A griddle's control cabinet hangs under its grease trough, and grease must not creep in at the cabinet's two ends. Measured from an outer front corner of the cabinet's flat top, a front seal already covers the first 21 mm back, and the top ends at 83 mm. Along each end the side wall, 1.5 mm thick, stands level with the top, and an open seam 1.5 mm wide parts the two. The front seal spans this seam but stops at the wall's inner face. Bolt heads in the front seal hold the gap between top and trough at 2 mm; no bolt passes through the area to be sealed. From 78.7 mm back the trough bends upward, and the gap grows to 2.84 mm at the top's end. The trough can approach 204 °C. The cabinet is lifted into place from below with the seal already on it. Each griddle needs two, so 2,400 a year.

With the gap fixed at 2 mm, the seal must be soft enough to close it without lifting the trough. I use closed-cell silicone sponge good for 230 °C, 3 mm thick, so that the bolts squeeze it by a third. At the rear end, where the trough bends away, only 0.16 mm of squeeze is left, so the sheet must be ordered at no less than 3 mm thick.

The strip is 62 mm long and runs from the front seal's rear edge to the end of the cabinet's top. Its width is 17.5 mm. The product's drawing sets it 1.5 mm in from the cabinet's side, where its outer edge hangs over the open seam and misses the side wall, so grease could run in. It must be stuck flush with the side instead, to cover the wall's edge, the seam and 14.5 mm of the top. The front seal misses the wall in the same way, so it must be made 1.5 mm longer at each end, or grease could still run in ahead of the strip. No bolt holds it, so an adhesive back keeps it in place while the cabinet is lifted. A plain rectangle with 1 mm corners is cut from sheet by a cheap steel-rule die, and it fits either end of the cabinet.

The part in FreeCAD (millimetres):

```python
"""End gasket. x = 0 is a long edge of the strip, y = 0 the cabinet's front face, and z = 187 the cabinet's flat top."""

import FreeCAD as App
import Part
from FreeCAD import Vector

T = 1.5
GASKET, SEAL, STRIP = 3, 2, (1.5, 21)  # silicone sponge against grease: free, squeezed by a third, front strip's edges
TROUGH_Z = 189
BOX_STEP = 83
BOX_Z = TROUGH_Z - SEAL
FRAME = 19

gasket = Part.makeBox(FRAME - T, BOX_STEP - STRIP[1], GASKET, Vector(0, STRIP[1], BOX_Z))
upright = [e for e in gasket.Edges if e.BoundBox.ZLength > GASKET / 2]
result = gasket.makeFillet(1, upright)

Part.show(result)
```
